At each end of a pair of robot rods, two tension springs hold the rods on their ball joints. A cross pin in each rod end carries them, one spring on either side of the rod.

The pin is bonded in a 4.1 mm hole through the rod's 20 mm shank. The hole runs 3 mm off the shank's axis, so its mouths are 19.1 mm apart. The shank is hollow there, with a 16 mm bore, so the pin sits in two thin walls and its bond must also keep water out of the rod. On each side a plastic bush is pressed on, with a blind bore of 3.4 mm, 4.3 deep. The bush must start 10 mm from the pin's middle, where it just touches the crown of the shank. It doesn't turn: the spring's hook turns in a groove round it. Each spring pulls with 54 N, square to the pin, 12.5 mm from its middle.

The bushes have to stay on through fast motion and hosing. Yearly need: 2,400.

A small round part that is hosed down suits bright 304 bar, with each end turned down on a lathe.

The middle is 4 mm thick and leaves 0.1 mm in the hole for retaining compound. It is 20 mm long, so its shoulders stand just under 0.5 mm outside the hole's mouths and stop the bushes level with the shank's crown. The bushes just touch it there, which does no harm, as they don't turn. Each end is 3.5 mm thick and 4 mm long. That is a 0.1 mm press in the bush, and the ends are knurled so that it can't creep off. The bush's bore is 4.3 mm deep, so the pin doesn't bottom before the shoulder does.

A spring pulls 2.5 mm outside the shoulder, which gives 54 × 2.5 / 4.2 = 32 MPa there. Between the walls of the hollow shank the pin bears a little more: the spring pulls 4 mm outside the middle of a wall, which gives 54 × 4 / 6.3 = 34 MPa. Both are far below what 304 bears. Small chamfers lead the bushes on.

The part in OpenSCAD (millimetres):

```openscad
// Spring pin.

$fn = 96;

ROD_D = 20;
PIN_D = 4;
PIN_END_D = 3.5;
PIN_END_L = 4;
CHAMFER = 0.3;

// z = 0 is the middle; a shoulder at each side of the rod's shank stops a bush.
module pin_section() {
    shoulder = ROD_D / 2;
    end = ROD_D / 2 + PIN_END_L;
    r = PIN_D / 2;
    end_r = PIN_END_D / 2;

    polygon([
        [0, -end],
        [end_r - CHAMFER, -end],
        [end_r, -end + CHAMFER],
        [end_r, -shoulder],
        [r, -shoulder],
        [r, shoulder],
        [end_r, shoulder],
        [end_r, end - CHAMFER],
        [end_r - CHAMFER, end],
        [0, end]
    ]);
}

module pin() {
    rotate_extrude() pin_section();
}

pin();
```
